Air hoses that hang beside a robot's elbow need a support that keeps them above the motors and bears a hand's pull of 150 N sideways. It stands on machined pads with four M6 threads at (±42, ±24) mm from their centre, and a 3 mm tie must hold the hoses 110 to 130 mm above the pads and about 50 mm to one side. The air is full of brass dust and spray, and 60 supports are needed a year.

A foot with one upright leg does this, and both can be a single piece: laser-cut from 8 mm S235 and bent once, with no weld and no tool to buy.

The pull acts at the eye, 124 mm up. Where the leg leaves the foot it bends the 20 x 8 mm section by 150 x 120 = 18,000 N mm, and 18,000 / 213 = 84 MPa, about a third of the yield stress.

The foot is 112 x 66 mm and spans all four screws, in holes of 6.6 mm. The leg starts as a tongue at its long edge, and the bend begins 4 mm outside that edge, so the foot stays flat. An inner radius of 10 mm, more than the thickness, keeps the bend from cracking.

The upright stands 47 to 55 mm from the centre and is 134 mm high, with a 6 mm eye for the tie. Powder coating keeps off rust.

The part in CadQuery (millimetres):

```python
"""Hose post."""

import cadquery as cq

CLEAR = {3: 3.4, 4: 4.5, 5: 5.5, 6: 6.6, 8: 9, 10: 11, 12: 13.5, 16: 18}
POST_SCREWS = [(42, 24), (-42, 24), (-42, -24), (42, -24)]
POST_T, POST_W, POST_H, POST_PLATE, POST_X, POST_EYE = 8, 20, 134, (112, 66), -38, 6
POST_BEND_Y, POST_BEND_R = 37, 10

(w, h), left, right = POST_PLATE, POST_X - POST_W / 2, POST_X + POST_W / 2
edge, r, t = POST_BEND_Y, POST_BEND_R, POST_T
tip = edge + 0.1

# The post's foot, with its leg laid flat as far as tip.
foot = (
    cq.Workplane("XY")
    .polyline([
        (-w / 2, -h / 2), (w / 2, -h / 2), (w / 2, h / 2), (right, h / 2),
        (right, tip), (left, tip), (left, h / 2), (-w / 2, h / 2),
    ])
    .close()
    .extrude(t)
    .edges("|Z and (<X or >X)").fillet(4)
    .edges("|Z")
    .edges(cq.selectors.BoxSelector((left - 1, h / 2 - 1, -1), (right + 1, h / 2 + 1, t + 1)))
    .fillet(3)
    .edges("|Z and >Y").fillet(0.2)
)

leg = (
    cq.Workplane("YZ", origin=(POST_X, 0, 0))
    .moveTo(0, 0)
    .lineTo(edge, 0)
    .tangentArcPoint((edge + r + t, r + t), relative=False)
    .lineTo(edge + r + t, POST_H)
    .lineTo(edge + r, POST_H)
    .lineTo(edge + r, r + t)
    .tangentArcPoint((edge, t), relative=False)
    .lineTo(0, t)
    .close()
    .extrude(POST_W / 2, both=True)
)

screw_holes = (
    cq.Workplane("XY", origin=(0, 0, -0.5))
    .pushPoints(POST_SCREWS)
    .circle(CLEAR[6] / 2)
    .extrude(t + 1)
)
eye = (
    cq.Workplane("XZ", origin=(POST_X, edge + r + t + 0.5, POST_H - POST_W / 2))
    .circle(POST_EYE / 2)
    .extrude(t + 1)
)

result = foot.union(leg).cut(screw_holes).cut(eye)
```
